Between the two side cases of a walk-through air shower we need the outer skin of the roof, which also forms the header over each door.

Datum: the middle of the passage, at the headers' underside. The cases are 800 mm apart; their tops are 206 up and their end faces at ±500 along the passage. Under each header is a door frame, 40 deep and flush with the end faces, its top 2 mm below datum; that joint gets sealed. An inner lining stands on each header's bottom edge, flush with the frame's inner face at ±460. A door switch's lead comes up from each frame 310 to the right and 485 along, through a bush 13 across.

Hat-section stiffeners go under the top and behind the headers, and side channels carry the roof, about 25 kg, to the cases. Top and headers are on show, without weld beads. Indoors, 5 to 40 °C; 500 a year.

Top and both headers come from one sheet, so the visible corners are bends and need no weld. It is 1 mm 304, laser-cut and folded four times: a top 1000 mm long, two headers 206 high, and a 40 mm lip turned inward under each. The width is 800, the distance between the cases.

The lips do three jobs. They close the header over the 40 mm deep door frame, they leave an even 2 mm joint to seal, and they give each lining an edge to stand on, flush with the frame.

Each lip has one 16 mm hole over the door switch's bush. That is 1.5 mm clear all round, so the lead can be drawn up into the header. Both holes are on the right.

A 1 mm top this size would drum and sag alone, but the stiffeners hold it. The skin weighs about 1.49 x 0.8 m x 7.9 kg/m² = 9.4 kg.

The model, in CadQuery:

```python
"""Roof shell."""

import cadquery as cq

PASSAGE, DEPTH, HEIGHT = 800, 1000, 2250
SKIN_T = 1
PLATE_T = 2
BASE_TUBE = 40
BASE_H = BASE_TUBE + PLATE_T
FRAME_H = 2000
FRAME_D = 40
FRAME_TOP = BASE_H + FRAME_H
FRAME_GAP = 2
LEAF_D = 30
REED_X = 310
HEADER_FOOT = FRAME_TOP + FRAME_GAP
HEADER_H = HEIGHT - HEADER_FOOT
BUSH_HOLE = 16

end, lip = DEPTH / 2, DEPTH / 2 - FRAME_D

cavity = (
    cq.Workplane("XY", origin=(0, 0, SKIN_T))
    .box(PASSAGE, DEPTH - 2 * SKIN_T, HEADER_H - 2 * SKIN_T, centered=(True, True, False))
    .edges("|X")
    .fillet(SKIN_T)
)
opening = cq.Workplane("XY").box(PASSAGE, 2 * lip, 2 * SKIN_T, centered=(True, True, False))
bush_holes = (
    cq.Workplane("XY")
    .pushPoints([(REED_X, side * (end - LEAF_D / 2)) for side in (-1, 1)])
    .circle(BUSH_HOLE / 2)
    .extrude(SKIN_T)
)

shell = (
    cq.Workplane("XY")
    .box(PASSAGE, DEPTH, HEADER_H, centered=(True, True, False))
    .edges("|X")
    .fillet(2 * SKIN_T)
    .cut(cavity)
    .cut(opening)
    .cut(bush_holes)
)

result = shell
```
